Beside the end rollers of a container carrier runs a narrow walkway, and this part holds it up.

- Stands on: a rectangular hollow beam 40 mm wide with corners of 7.5 mm radius, top face 310 mm above the floor.
- Carries: a 12 mm steel bar whose underside is at 474 mm, with a 4 mm aluminium tread on it. Both are held down by one M6 x 25 screw on the beam's centreline.
- Load: one foot, 1,000 N, straight down.
- Room: 19 mm from the beam's centreline to the bar's outer edge, 24 mm to its inner edge. The tread reaches further in, to 36 mm from the centreline.
- The tread must come off for service.
- 200 a year.

A foot on the walkway presses this part, and also bends it when it stands off the centreline. 1,000 N on a 16 mm round is 5 MPa. At the tread's inner edge the lever is 36 mm, and 36,000 N mm on a section modulus of 402 mm³ adds 90 MPa. S235 yields at 235 MPa, so 95 MPa in all leaves a factor of about 2.5. Fitting the beam and the screw decides the size.

The beam's flat top is 40 - 2 x 7.5 = 25 mm wide. A 16 mm bar leaves 4.5 mm each side for a weld all round, and still has 5 mm of wall outside the M6 thread.

The length is the height to be bridged, 474 - 310 = 164 mm. The screw passes 16 mm of tread and bar, so 9 mm of it enters; the thread is 12 mm deep. A blind thread in the top also means the screw comes out from above without holding a nut.

It is S235 round bar, sawn, drilled and tapped at one end, then welded on and painted with the chassis.

The model, in CadQuery:

```python
"""Tread post. It is drawn lying along X, with its middle on the origin; the tapped end at +X is its top."""

import cadquery as cq

COVER_TOP = 490
BEAM_H = 100
BEAM_LOW = 210
EDGE_TREAD_T = 4
TREAD_POST_D = 16
EDGE_TREAD_Z = COVER_TOP - EDGE_TREAD_T
BEARER_T = 12
BEARER_Z = EDGE_TREAD_Z - BEARER_T
COARSE = {3: 0.5, 4: 0.7, 5: 0.8, 6: 1, 8: 1.25, 10: 1.5, 12: 1.75, 14: 2, 16: 2}
TAP_DRILL = {3: 2.5, 4: 3.3, 5: 4.2, 6: 5, 8: 6.8, 10: 8.5, 12: 10.2, 14: 12, 16: 14}
POINT = 0.3  # length of a drill's point, in diameters


def tapped(size, length):
    """A thread of that length, with three pitches of drilled hole under it.

    It starts at the origin and runs along -X.
    """
    pitch = COARSE[size]
    d = TAP_DRILL[size]
    depth = round(length + 3 * pitch + POINT * d, 1)
    return (
        cq.Workplane("XY")
        .polyline([
            (0, 0),
            (0, size / 2),
            (-length, size / 2),
            (-length, d / 2),
            (-(depth - POINT * d), d / 2),
            (-depth, 0),
        ])
        .close()
        .revolve(360, (0, 0), (1, 0))
    )


TREAD_POST_L = BEARER_Z - BEAM_LOW - BEAM_H

result = (
    cq.Workplane("YZ")
    .circle(TREAD_POST_D / 2)
    .extrude(TREAD_POST_L / 2, both=True)
    .cut(tapped(6, 12).translate((TREAD_POST_L / 2, 0, 0)))
)
```
